A benchtop chiller of up to 35 kg needs a floor that ties together the two sheet-metal ends of its lower frame; all positions are from the housing's middle plane and its front. The ends have their outer faces 24.5 and 433.5 mm back, stand on the floor with feet 205 mm wide and are fixed by 3.5 mm sheet screws 92 mm either side, 37 and 421 mm back, and their side flanges begin 19.5 mm above their feet's undersides. A 7.2 kg compressor sits on four M6 rubber mounts 85 mm either side, 250 and 320 mm back, a liquid receiver on two M5 points 42 mm left and 18 mm right, 203 mm back, and four M5 rubber feet go below, 85 mm either side, 62 and 396 mm back; the outer panels leave 217 mm of width, the laboratory may be humid, and 2,500 floors are made a year.

The floor has to carry a heavy compressor between feet that stand 334 mm apart. As a flat sheet of 1.5 mm it would sag 71 N x 334³ / (48 x 210,000 x 60) = 4.4 mm, with the load taken at mid-span. I fold up both long edges by 20 mm, which raises the second moment of area from 60 to about 6,400 mm⁴ and makes the sag negligible. The flanges end just under those of the frame's ends.

The short edges stay plain, so the frame's ends stand flush with them. The pan is 212 x 409 mm, laser-cut and folded from galvanised steel, whose zinc suits a humid room without painting.

An M6 thread would have only 1.5 turns in this sheet. The mounts therefore get 8.7 mm holes for clinch nuts, and the feet 6.4 mm holes. The receiver's two 5 mm holes take clinch studs. Four 4 mm holes let screws up into the frame's ends, well clear of the bends.

The part in FreeCAD (millimetres):

```python
"""Base."""

import FreeCAD as App
import Part
from FreeCAD import Vector

DEPTH = 458
SKIN = 1
T = 1.5
BEND_R = 1.5
GRILLE_T = 23.5
BASE_Z = 12
BASE_TOP = 32
FRAME_X = 106
FRAME_Y = GRILLE_T + SKIN
CLEAR = 4
POT_Y = 285
POT_FEET = (170, 70)
RECEIVER_AT = (-12, 166, 41)
RECEIVER_HOLES = [(s * 30, 37) for s in (-1, 1)]
SIDES = (-1, 1)


def grid(x, y):
    return [(i * x / 2, j * y / 2) for i in SIDES for j in SIDES]


def both_ends(places):
    turned = [Vector(-p.x, DEPTH - p.y, p.z) for p in places]  # front for back
    return places + turned


FEET = both_ends([Vector(s * 85, 62, BASE_Z) for s in SIDES])
MOUNTS = [Vector(x, POT_Y + y, BASE_Z + T) for x, y in grid(*POT_FEET)]
BASE_SCREWS = both_ends([Vector(s * 92, 37, BASE_Z) for s in SIDES])
RECEIVER_STUDS = [Vector(RECEIVER_AT[0] + x, RECEIVER_AT[1] + y, BASE_Z) for x, y in RECEIVER_HOLES]


def rounded(x, z, radius):
    """Block from -x to x and from z up to the top of the base, its two long bottom edges rounded."""
    block = Part.makeBox(2 * x, DEPTH - 2 * FRAME_Y, BASE_TOP - z, Vector(-x, FRAME_Y, z))
    edges = [e for e in block.Edges
             if abs(e.CenterOfMass.z - z) < 0.01 and abs(e.CenterOfMass.x) > 1]
    return block.makeFillet(radius, edges)


def holes(piece, places, d, depth=6):
    """Holes through the piece at these places."""
    return piece.cut([Part.makeCylinder(d / 2, 2 * depth, p - Vector(0, 0, depth)) for p in places])


# Bent sheet, open at the top and at both ends
base = rounded(FRAME_X, BASE_Z, BEND_R + T).cut(rounded(FRAME_X - T, BASE_Z + T, BEND_R))
base = holes(base, BASE_SCREWS, CLEAR)
base = holes(base, FEET, 6.4)
base = holes(base, MOUNTS, 8.7)
base = holes(base, RECEIVER_STUDS, 5)

result = base
Part.show(result)
```
